- Joins a robotic hand's palm to four posts on its forearm.
- Datum: centre of the top face, x to the right, y to the back.
- Below: four 7 mm posts with M3 threads, at 29 mm radius and 45°, 135°, 225° and 315°.
- Above: the palm frame's foot, centred on y = 11.5, with M3 threads at x = −14, 0 and 14 and 2.5 mm dowels at x = ±7. Its screws come from below.
- The palm's back cover slides on from behind, close over the top face, so nothing may stand up at the two rear posts.
- Four tendon sheaths, 1.3 mm, pass through at roughly 10° of slant: (13, 1), (2.5, 4.5), (−6, 4.5) and (−10, −3). They must not chafe.
- Load: 70 N front to back, 55 mm above the flange.
- Diameter at most 80 mm. Ten a year.

The load tips the palm with 70 × 55 = 3,850 N mm. Front and rear posts are 41 mm apart, so each pair carries 94 N. The front pair bends the plate at the foot's screw line, 32 mm away. In a 4 mm plate, with the holes taken out, that gives about 22 MPa, which 6061 takes easily.

It is a flat disc full of accurately placed holes, so it is milled. At 70 mm diameter, 2.5 mm of metal remains outside the posts.

The rear post holes are countersunk so their screws lie flush and the cover can slide over. The front pair are plain 3.4 mm holes. The dowel holes are 2.52 mm, a slip fit, so the palm lifts off again.

The sheath holes are 2.5 mm, which lets a slanted 1.3 mm sheath pass freely. Both mouths are chamfered 0.4 mm to prevent chafing.

CAD program (OpenSCAD, mm):

```openscad
// Wrist flange. z = 0 is its underside; the brief's datum, the top face, lies at z = 4.

$fn = 96;
eps = 0.01;

SLIP = 0.02;  // what is located but must come off by hand
LEAD_IN = 0.3;
CLEAR_M3 = 3.4;
SINK_D = 6.72;  // ISO 10642 M3
TANG_T = 6.2;
TANG_SUNK = 1.2;
DOWEL_D = 2.5;
KNUCKLE_Y = 6;
POST_R = 29;
REAR_POST_ANGLES = [45, 135];
FRONT_POST_ANGLES = [225, 315];
FLANGE_D = 70;
FLANGE_T = 4;
EDGE = 0.4;
SHEATH_HOLE = 2.5;
SHEATH_HOLES = [  // in the flange
    [13, 1],     // index
    [2.5, 4.5],  // middle
    [-6, 4.5],   // ring
    [-10, -3],   // little
];
FRAME_Y = KNUCKLE_Y + TANG_T - TANG_SUNK;
FRAME_T = 4;
FOOT_T = 7;
FRAME_BACK = FRAME_Y + FRAME_T;
FOOT_Y = FRAME_BACK - FOOT_T / 2;
FOOT_SCREWS = [-14, 0, 14];
FOOT_DOWELS = [-7, 7];

function polar(r, angle) = [r * cos(angle), r * sin(angle)];

// A hole through the flange, with a 45 degree chamfer at its top and bottom mouths.
module hole(d, top = 0, bottom = 0) {
    rotate_extrude()
        polygon([
            [0, -eps],
            [d / 2 + bottom + eps, -eps],
            [d / 2, bottom],
            [d / 2, FLANGE_T - top],
            [d / 2 + top + eps, FLANGE_T + eps],
            [0, FLANGE_T + eps],
        ]);
}

// A disc with both rims chamfered.
module disc(d, t, edge) {
    rotate_extrude($fn = 240)
        polygon([
            [0, 0],
            [d / 2 - edge, 0],
            [d / 2, edge],
            [d / 2, t - edge],
            [d / 2 - edge, t],
            [0, t],
        ]);
}

difference() {
    disc(FLANGE_D, FLANGE_T, EDGE);

    for (a = FRONT_POST_ANGLES)
        translate(polar(POST_R, a)) hole(CLEAR_M3);
    for (x = FOOT_SCREWS)
        translate([x, FOOT_Y]) hole(CLEAR_M3);

    for (a = REAR_POST_ANGLES)  // countersunk, for the back shell to slide over
        translate(polar(POST_R, a)) hole(CLEAR_M3, top = (SINK_D - CLEAR_M3) / 2);

    for (x = FOOT_DOWELS)
        translate([x, FOOT_Y]) hole(DOWEL_D + SLIP, top = LEAD_IN);

    for (centre = SHEATH_HOLES)
        translate(centre) hole(SHEATH_HOLE, top = EDGE, bottom = EDGE);
}
```
